The battery door of an indoor tow tug shuts against a foam seal, and this part is the seal's seat at both sides and the top. Measured forward from the tug's rear datum and up from the floor, the opening in the 5 mm side plate runs from x 394 to 878 and z 193 to 526; the deck's edge, up to z 203, seats the seal below, and the seal's 4 mm band has its outer edge at x 398.5, x 873.5, z 197.5 and z 521.5, with corners of radius 25.5 mm. Door stiffeners pass inside at x 408.5, x 863.5 and z 511.5, a cross wall ends at x 386, the latch's cam pulls from behind, reaching to x 390 at z 444, with a grip of 8 mm from the side plate's outer face, the closed seal pushes with 160 N in all, and splashes reach the joint. Yearly need: 60.

A flat ring open at the bottom, with its two lower corners filled, does this job, because the deck's edge already seats the lower run of the seal and the battery has to roll out over it. I laser-cut it from S235 and weld it behind the side plate.

Thickness follows from the latch: 5 mm of side plate plus 3 mm of frame make the 8 mm grip. The inner edges stand at x 404, x 868 and z 516. So the 4 mm seal lies on metal along the legs and the top, and the door's stiffeners keep 4.5 mm of room.

With plain legs the two lower corners would leak: the seal's outer edge passes 2.8 mm inside the corner between frame and deck, which would leave an open hole of about 8 mm² at each. So each leg has a triangle of 16 x 16 mm at the inner side of its foot, cut in one piece with it and welded to the deck from inside, clear of the seal. The seal's inner edge meets the leg 12.1 mm above the deck, so its whole band lies on metal here too. The battery's tray, which starts at x 412 and z 221, still passes with 7 mm to spare.

Outside the opening the frame laps the side plate by 7 mm at the rear, 6 mm at the front and 11 mm at the top, which is room for the welds. The rear edge at x 387 clears the cross wall by 1 mm, too little for a fillet onto the side plate. Beside the wall the bead therefore bridges that gap and ties the frame to the wall, which is itself welded to the side plate. The latch's cam turns in behind the frame as far as x 389, only 2 mm from the frame's edge, where the bead could catch it; so from z 425 to 463 the bead is ground flush with the frame. The 160 N of the seal is small for a 3 mm strip that overhangs by only 10 mm.

The model, in FreeCAD:

```python
"""Door frame."""

import FreeCAD as App
import Part
from FreeCAD import Vector

SKIN = 3
BASE_Z, BASE_T = 193, 10
DECK = BASE_Z + BASE_T
DOOR_X = (396, 876)
DOOR_Z = (195, 524)


def corner_edges(shape, z):
    """Finds the edges through the skin at height z."""
    return [e for e in shape.Edges
            if abs(e.CenterOfMass.y + SKIN / 2) < 1e-4 and abs(e.CenterOfMass.z - z) < 1e-4]


left, right, top = DOOR_X[0] + 8, DOOR_X[1] - 8, DOOR_Z[1] - 8
corner = 16  # a triangle at each leg's foot seats the seal where it rounds the lower corner
outline = [
    (left - 17, DECK),
    (left + corner, DECK),
    (left, DECK + corner),
    (left, top),
    (right, top),
    (right, DECK + corner),
    (right - corner, DECK),
    (right + 16, DECK),
    (right + 16, top + 21),
    (left - 17, top + 21),
]
wire = Part.makePolygon([Vector(x, 0, z) for x, z in outline + outline[:1]])
frame = Part.Face(wire).extrude(Vector(0, -SKIN, 0))
frame = frame.makeFillet(20, corner_edges(frame, top))
frame = frame.makeFillet(10, corner_edges(frame, top + 21))

result = frame
Part.show(result)
```
